A probe station's carriage is locked by pinching its guide rail between a screw and this jaw, so that locking doesn't push the carriage sideways. Origin: rail's centre line, height of the screw's axis; x along the rail, y back, z up.

- Rail: steel, 33 mm wide, top at z 1.5. The ball tracks in its flanks, from z -3.75 to -1.35, must not be touched.
- Behind the rail, fixed pins reach up to z -5.5; the jaw travels over them.
- Screw: M5, from the front at x 0, with a 3.8 mm nose that reaches the rail. Thrust 200 N.
- Carriage wall at y -46: two 4 mm pins stand out 12 mm at x ±7.5, z 6. The jaw floats on them by 0.1 mm each way along y.
- A leaf 0.5 mm thick on the wall's side holds the jaw along x, by M3 screws at x -19.5, z -1 and 6.5. It takes 2 x 200 N x 0.15 = 60 N.
- 60 a year.

The jaw has to straddle the rail, float across it and yet have no play along it. It is milled from brass C360, which is softer than the rail that it grips, and black nickel plated.

A channel 33.6 mm wide leaves 0.1 mm behind the rail and 0.5 mm in front, so the jaw runs free until the screw draws it against the rail. The bridge over the rail is 8 mm thick and clears it by 1 mm. The pinch acts 6.5 mm below the bridge's middle: 200 N x 6.5 mm / 256 mm³ gives 5 MPa, plus 1 MPa of tension. The legs end at z -5, which leaves 0.5 mm over the fixed pins.

The M5 thread is 14 mm deep; its 4.2 mm core hole runs on to the channel for the screw's nose. Holes of 4.1 mm slide on the two pins. An ear, 12 mm long and 6 mm thick, takes the leaf's screws. All these holes open in the front face, so one set-up makes them.

The part in FreeCAD (millimetres):

```python
"""Lock jaw. Straddles the X rail and floats on two pins, so that the screw pinches the rail and doesn't push the carriage."""

import math
import FreeCAD as App
import Part
from FreeCAD import Vector

METRIC = {2: (0.4, 2.4, 3.8, 4.3, 1.5), 3: (0.5, 3.4, 5.5, 6.2, 2.5), 4: (0.7, 4.5, 7, 8, 3), 5: (0.8, 5.5, 8.5, 9.5, 4),
          6: (1, 6.6, 10, 11, 5), 8: (1.25, 9, 13, 14.5, 6), 10: (1.5, 11, 16, 18, 8), 12: (1.75, 13.5, 18, 20, 10)}
FOOT_H = 50
BASE_T = 20
BASE_TOP = FOOT_H + BASE_T
RAIL_W = 33
RAIL_H = 9
BLOCK_H = 17
BAR_Z = BASE_TOP + BLOCK_H
BAR_T = 6
LOCK_Z = 100.5
LOCK_SWING = 90
JAW_W, JAW_Y, JAW_Z, JAW_THREAD, JAW_GAP = 24, (-45.5, 24), (-5, 10.5), 14, METRIC[5][0] * LOCK_SWING / 720  # about the lock screw
JAW_PIN, JAW_PIN_SEAT, JAW_PINS_X, JAW_PINS_Z = (4, 20), 8, (-7.5, 7.5), 6
JAW_EAR = (12, 6)
JAW_EAR_SCREWS = [(-19.5, JAW_Y[0], -1), (-19.5, JAW_Y[0], 6.5)]


def drill(shape, mouths, d, depth):
    """Drills holes from the front, along +y."""
    return shape.cut([Part.makeCylinder(d / 2, depth, Vector(*mouth), Vector(0, 1, 0)) for mouth in mouths])


(front, rear), (ear, thick), half, face = JAW_Y, JAW_EAR, JAW_W / 2, -RAIL_W / 2 - 0.5
bottom, top = JAW_Z

# Outline, with the corner between jaw and ear rounded
r = 3.5
corner = Vector(-half, front + thick, bottom)
arc_start = corner + Vector(0, r, 0)
arc_mid = corner + Vector(-r * (1 - math.sqrt(0.5)), r * (1 - math.sqrt(0.5)), 0)
arc_end = corner + Vector(-r, 0, 0)
sides = Part.makePolygon([
    arc_end,
    Vector(-half - ear, front + thick, bottom),
    Vector(-half - ear, front, bottom),
    Vector(half, front, bottom),
    Vector(half, rear, bottom),
    Vector(-half, rear, bottom),
    arc_start,
])
outline = Part.Wire(sides.Edges + [Part.Arc(arc_start, arc_mid, arc_end).toShape()])
part = Part.Face(outline).extrude(Vector(0, 0, top - bottom))

part = drill(part, JAW_EAR_SCREWS, 3, thick)
part = part.cut(Part.makeBox(JAW_W, RAIL_W / 2 + JAW_GAP - face, BAR_Z + BAR_T + RAIL_H + 1 - LOCK_Z - bottom,
                             Vector(-half, face, bottom)))
part = drill(part, [(0, front, 0)], 5 - METRIC[5][0], face - front)
part = drill(part, [(0, front, 0)], 5, JAW_THREAD)
part = drill(part, [(x, front, JAW_PINS_Z) for x in JAW_PINS_X], JAW_PIN[0] + 0.1, JAW_PIN[1] - JAW_PIN_SEAT + 1)

result = part
Part.show(result)
```
